The outer wing of a drone slides onto its centre section and is held by a sprung hook. This is the part in the wing that the hook grips.

Datum: the seam's middle at the skin's surface; y outboard, z out of the skin.
- The wing starts at y = 0.6 with a 3 mm plywood rib, notched 6 mm deep under the skin.
- The lever lies flush with the skin, 32 mm wide and 2.5 mm thick, and reaches to y = 30. It swings up to release.
- Its hook is 24 mm wide, from y = 22 to 28, and 6.5 mm deep, with a ramp on its outboard side.
- The wing must snap home by hand and show no play.
- Pull: 100 N outward, from 1.4 kg of wing at about 6 g, with some margin.
- The skin can be opened 40 mm wide, out to y = 35.
- Bonded into the wing first; the lever's case is bonded afterwards, with the wing home. Rain. 300 a year.

The hook needs a hard, square edge, because wear here becomes play at the seam. I mill the catch from 6061.

It is a block 40 mm wide and 10 mm deep, ending at y = 34. A shallow pocket, 32.6 mm wide and 2.7 mm deep, takes the lever flush. A deeper one, 7.5 mm, starts at y = 21.9 and takes the hook with 0.1 mm to spare, which is taken up when the lever's case is bonded with the wing home. The hook bears on 24 x 3.8 = 91 mm², so 100 N gives 1.1 MPa. As the wing slides on, the edge of the block lifts the hook by its ramp.

The underside is stepped at 6 mm so that the block lies over the rib and hangs down behind it. An outward pull then presses the rib against the block, and the glue is not left to hold alone.

All pockets open upward and have 2.5 mm corners, which suit a 5 mm or smaller cutter.

Without a drain, rain would stand 4.8 mm deep in the deeper pocket, and once frozen it would hold the hook fast or keep it out. Two 3 mm holes lead from this pocket to the seam, 14 mm to either side of the middle, clear of the hook. The floor slopes down aft with the skin, and the right wing takes the same part turned round, so it needs a hole at both ends to have one at the low end on either wing.

The holes' axes lie 7.6 mm under the skin. There the drill passes just under the block's lip and meets first only plywood, then only metal; it cuts 1.6 mm into the pocket's floor and leaves 0.9 mm of the block below. The holes are drilled from the seam through rib and block once they are bonded, with a drill guide laid in the shallow pocket, and the bared plywood is varnished.

The model, in build123d:

```python
"""Latch catch."""

from functools import cache
from build123d import *

SEAM_GAP = 0.6
PLY = 3
LATCH_WIDTH = 40
LATCH_OUT = 34
LATCH_DEPTH = 11.5
LATCH_STEP = 6
LEVER_WIDTH = 32
LEVER_THICK = 2.5
LEVER_ENDS = (-40, 30)
HOOK = (22, 28)
HOOK_DEPTH = 6.5
LATCH_FLOOR = 10
FIT = 0.1
WEEP_D = 3
LATCH_WEEP = (14, 7.6)  # from the middle; under the skin


def block(x0, x1, y0, y1, z0, z1):
    return Solid.make_box(x1 - x0, y1 - y0, z1 - z0, Plane((x0, y0, z0)))


def rod(d, start, end):
    run = Vector(end) - Vector(start)
    return Solid.make_cylinder(d / 2, run.length, Plane(start, z_dir=run))


LATCH_ROOM = LEVER_WIDTH / 2 + 0.3
LATCH_CORNER = 2.5


def pocket(half, y0, y1, depth, radius=LATCH_CORNER):
    with BuildSketch(Plane.XY.offset(-depth)) as floor:
        with Locations((0, (y0 + y1) / 2)):
            RectangleRounded(2 * half, y1 - y0, radius)
    return Solid.extrude(floor.sketch.face(), (0, 0, depth + 1))


@cache
def make_latch_catch():
    with BuildPart() as catch:
        add(block(-LATCH_WIDTH / 2, LATCH_WIDTH / 2, SEAM_GAP, LATCH_OUT, -LATCH_FLOOR, 0))
        add(block(-30, 30, 0, SEAM_GAP + PLY, -LATCH_DEPTH, -LATCH_STEP), mode=Mode.SUBTRACT)
        add(pocket(LATCH_ROOM, -10, LEVER_ENDS[1] + 1, LEVER_THICK + 0.2), mode=Mode.SUBTRACT)
        add(pocket(LATCH_ROOM, HOOK[0] - FIT, LEVER_ENDS[1] + 1, HOOK_DEPTH + 1), mode=Mode.SUBTRACT)
        across, under = LATCH_WEEP
        add([rod(WEEP_D, (x, 0, -under), (x, HOOK[0] - FIT + LATCH_CORNER, -under)) for x in (across, -across)], mode=Mode.SUBTRACT)  # weep holes to the seam, drilled with the rib bonded on
    return catch.part


result = make_latch_catch()
```
